Two of these, face to face, hold a felt pen on a toy robot's arm; the datum is the tilt bolt's axis on the plane between them. There both ends together enter a 3.4 mm fork that its M3 bolt closes by 0.2 mm; the pen, 8.5 mm across, crosses at right angles 14 mm out; and at 26 mm an M3 x 10 bolt clamps a claw's 2 mm thick eye between them, with head and nut seated 3.5 mm either side of the plane. The pen must slide by hand but not under 3 N along its length. Three arms a robot make 600,000 pieces a year, so both should come from one mould.

The grip comes from spring, not from a screw at the pen. Each half is a strap 12 mm wide and 1.6 mm thick with a saddle 4.1 mm deep. The pen's radius is 4.25 mm, so bolting the ends springs each strap by 0.15 mm. As a beam it presses with about 4 N if its ends can hinge at the bolts. If they are held firmly, by the fork's cheeks out to 4.7 mm from one bolt and by the stiff boss out to 4.6 mm from the other, only 16.7 mm is free to bend and it presses with about 60 N. The pen then slips at anything from about 2 to 36 N: the low end misses the 3 N, and the high end is too stiff to slide easily by hand. That has to be tested, and the saddle made shallower if the pen slips or deeper if it sticks.

At the tilt bolt the two straps make 3.2 mm. At the outer end each steps up 1 mm to leave room for the claw, and a boss with a hexagonal recess takes nut or head.

A dowel on one side of the tilt bolt and a hole on the other match when a second piece is turned over, so one mould makes both. Gussets stiffen the saddle's feet. ABS is springy enough, and the shape needs no side core.

The model, in build123d:

```python
"""Holder half. A springy strap with a pen saddle: the tilt bolt at the origin, the clamp's middle plane at z = 0."""

import math
from build123d import *

DRAFT = 0.6
EDGE = 0.3
LEAD_IN = 0.3
ARM_W = 12
BOSS_D = 9.2
BOLT_HOLE = 3.2
HEX_FLATS = 5.7  # takes an ISO 4032 M3 nut
BOLT_SEAT = 3.5
STRAP_T = 1.6
HOLDER_L = 26
HOLDER_PEN_X = 14
HOLDER_TAIL = 5.3
DOWEL_Y, DOWEL_D, DOWEL_L, DOWEL_PLAY = 3.8, 1.6, 1.3, 0.2
HOLDER_BOSS_TOP = 5.7
SADDLE_R = 4.3
SADDLE_DEPTH = 4.1  # less than the pen's radius, so that each strap is sprung 0.15 on it
GUSSET_Y, GUSSET_T, GUSSET_L, GUSSET_H = 2.7, 1.1, 2, 2
CLAW_NECK_T = 2
ON_BASE = (Align.CENTER, Align.CENTER, Align.MIN)
UNDER = (Align.CENTER, Align.CENTER, Align.MAX)


def level(z):
    return Plane.XY.offset(z)


def lean(height, angle=DRAFT):
    return abs(height) * math.tan(math.radians(angle))


head_z, centre_z, outer_r = CLAW_NECK_T / 2, SADDLE_DEPTH - SADDLE_R, SADDLE_R + STRAP_T
with BuildPart() as half:
    with BuildSketch(Plane.XZ):
        with Locations((HOLDER_PEN_X, 0)):
            Rectangle(HOLDER_L, STRAP_T, align=(Align.MAX, Align.MIN))
        with Locations((HOLDER_PEN_X, head_z)):
            Rectangle(HOLDER_L, STRAP_T, align=Align.MIN)
        with Locations((HOLDER_PEN_X, centre_z)):
            Circle(outer_r)
            Circle(SADDLE_R, mode=Mode.SUBTRACT)
        with Locations((HOLDER_PEN_X, 0)):
            Rectangle(2 * HOLDER_L, ARM_W, align=(Align.CENTER, Align.MAX), mode=Mode.SUBTRACT)
        with Locations((HOLDER_PEN_X, head_z)):
            Rectangle(HOLDER_L, ARM_W, align=(Align.MIN, Align.MAX), mode=Mode.SUBTRACT)
    extrude(amount=ARM_W, both=True)
    with BuildSketch():
        with Locations(((HOLDER_L + ARM_W / 2 - HOLDER_TAIL) / 2, 0)):
            SlotOverall(HOLDER_L + ARM_W / 2 + HOLDER_TAIL, ARM_W)
    extrude(amount=ARM_W, taper=DRAFT, mode=Mode.INTERSECT)
    ends = edges().filter_by(GeomType.CIRCLE).filter_by(lambda e: abs(e.center().X - HOLDER_PEN_X) > outer_r)
    fillet(ends.filter_by_position(Axis.Z, STRAP_T - 0.01, head_z + STRAP_T + 0.01), EDGE)

    # Lead-in for the pen at both ends of the saddle
    for turn in (90, -90):
        with Locations(Location((HOLDER_PEN_X, 0, centre_z), (turn, 0, 0))), Locations((0, 0, ARM_W / 2)):
            Cone(SADDLE_R - LEAD_IN, SADDLE_R + LEAD_IN, 2 * LEAD_IN, align=UNDER, mode=Mode.SUBTRACT)

    # Two gussets on each side of the saddle
    for way, z in ((-1, STRAP_T), (1, head_z + STRAP_T)):
        foot, top = (HOLDER_PEN_X + way * math.sqrt(outer_r**2 - (h - centre_z) ** 2) for h in (z, z + GUSSET_H))
        with BuildSketch(Plane.XZ.offset(-GUSSET_Y), Plane.XZ.offset(GUSSET_Y)):
            with BuildLine():
                Polyline((foot + way * GUSSET_L, z), (top, z + GUSSET_H), (foot - way * 0.6, z), close=True)
            make_face()
        extrude(amount=GUSSET_T / 2, both=True)

    # Boss with a recess for the nut or the bolt's head
    with Locations((HOLDER_L, 0, head_z + STRAP_T)):
        Cone(BOSS_D / 2, BOSS_D / 2 - lean(HOLDER_BOSS_TOP, 1), HOLDER_BOSS_TOP - head_z - STRAP_T, align=ON_BASE)
    fillet(edges().filter_by(GeomType.CIRCLE).filter_by_position(Axis.Z, HOLDER_BOSS_TOP - 0.01, HOLDER_BOSS_TOP + 0.01), EDGE)
    with BuildSketch(level(BOLT_SEAT)):
        with Locations((HOLDER_L, 0)):
            RegularPolygon(HEX_FLATS / 2, 6, major_radius=False, rotation=30)
    extrude(amount=ARM_W / 2, taper=-1, mode=Mode.SUBTRACT)
    with Locations((0, 0, STRAP_T), (HOLDER_L, 0, BOLT_SEAT)):
        CounterSinkHole(BOLT_HOLE / 2, BOLT_HOLE / 2 + LEAD_IN, BOLT_SEAT, 90)

    # A dowel and a hole, which lie inside the fork, line up the two halves of a holder
    with Locations((0, DOWEL_Y)):
        Cylinder(DOWEL_D / 2, DOWEL_L, align=UNDER)
    chamfer(edges().sort_by(Axis.Z)[0], LEAD_IN)
    with Locations((0, -DOWEL_Y)):
        Cylinder((DOWEL_D + DOWEL_PLAY) / 2, STRAP_T, align=ON_BASE, mode=Mode.SUBTRACT)

result = half.part
```
